This part sets the load of a disc spring pack on an M24 rod: it is turned down by one 3 mm pitch, at about 120 N m, and then holds 34.6 kN, or 41.5 when warm. Under its bearing face, the top disc touches it on a land 1 mm wide round the disc's 30.5 mm bore, and needs guiding in that bore; a tube of 30 mm outside and 24.8 inside, which guides the lower discs, ends 16 mm below the face and must strike a stop after rising 3.6 mm. A flat plate is later clamped on top by a lock nut, so nothing may stand up there, and the next rod is 65 mm away. The air is damp; 1,200 a year.

Pressure under the disc's narrow land decides the material: 41,500 N on some 99 mm² is about 420 MPa. Stainless 17-4PH can be turned soft and then aged to 44 HRC, and it doesn't rust.

The body is a round nut 22 mm high. It bears with a 50 mm face and widens to 60 above, 5 mm clear of a like nut on the next rod. A spigot 30 mm across reaches 12.4 mm down into the top discs. It both guides them and stops the tube: 16 − 12.4 = 3.6 mm. Its 24.5 mm bore clears the thread.

For turning, the top has four holes, 6 wide and 7 deep, on a 46 mm circle. At 120 N m each pin of the socket carries 1.3 kN. The holes leave the top flat for the plate. The neck has a cove with a 47 mm waist.

CAD program (build123d, mm):

```python
"""Spring collar. The round nut that sets a pack, on which it bears at z = 0; its spigot guides the top group. Thread and face take MoS2 paste.
The tie nut locks it, and clamps toothed washer and ring plate against it."""

from build123d import *

M24 = (24, 3)
EDGE_BREAK = 0.5
ROD_D = M24[0]
DISC_T = 3.5
DISC_CONE = 1.5
DISCS_NESTED, DISC_GROUPS, DISC_DEFLECTION = 4, 6, 0.5
GROUP_H = DISCS_NESTED * DISC_T + DISC_CONE - DISC_DEFLECTION
PACK_H = DISC_GROUPS * GROUP_H
HEAD_TRAVEL = 3.6  # the guide tubes stop the discs at 73% of their way to flat
SEAT_D = 50
TUBE_D = 30
TUBE_L = 74
COLLAR_D, COLLAR_H, COLLAR_NECK_H, COLLAR_CONE_H = 60, 22, 5, 4.5
COVE_W, COVE_ROOT_D = 4, 47  # the waist in the collar's neck
COLLAR_SPIGOT, SPIGOT_BORE = PACK_H - TUBE_L - HEAD_TRAVEL, 24.5
SPANNER_HOLES, SPANNER_HOLE, SPANNER_CIRCLE, SPANNER_DEPTH = 4, 6, 46, 7  # for a pin socket, about 120 N m
DOWN = (Align.CENTER, Align.CENTER, Align.MAX)


def end_edges(piece):
    """The edges of its lowest and its highest face."""
    lowest, *_, highest = piece.faces().sort_by(Axis.Z)
    return lowest.edges() + highest.edges()


def spanner_holes():
    return PolarLocations(SPANNER_CIRCLE / 2, SPANNER_HOLES, rotate=False)


with BuildPart() as collar:
    with BuildSketch(Plane.XZ):
        Polygon((0, 0), (SEAT_D / 2, 0), (SEAT_D / 2, COLLAR_NECK_H), (COLLAR_D / 2, COLLAR_NECK_H + COLLAR_CONE_H), (COLLAR_D / 2, COLLAR_H), (0, COLLAR_H), align=None)
        Rectangle(TUBE_D / 2, COLLAR_SPIGOT, align=(Align.MIN, Align.MAX))
        with Locations(((COVE_ROOT_D + COVE_W) / 2, COLLAR_NECK_H - COVE_W / 2)):
            Circle(COVE_W / 2, mode=Mode.SUBTRACT)
    revolve(axis=Axis.Z)
    chamfer(end_edges(collar), EDGE_BREAK)
    Hole(ROD_D / 2)
    Cylinder(SPIGOT_BORE / 2, COLLAR_SPIGOT, align=DOWN, mode=Mode.SUBTRACT)
    with Locations((0, 0, COLLAR_H)), spanner_holes():
        Hole(SPANNER_HOLE / 2, SPANNER_DEPTH)

result = collar.part
```
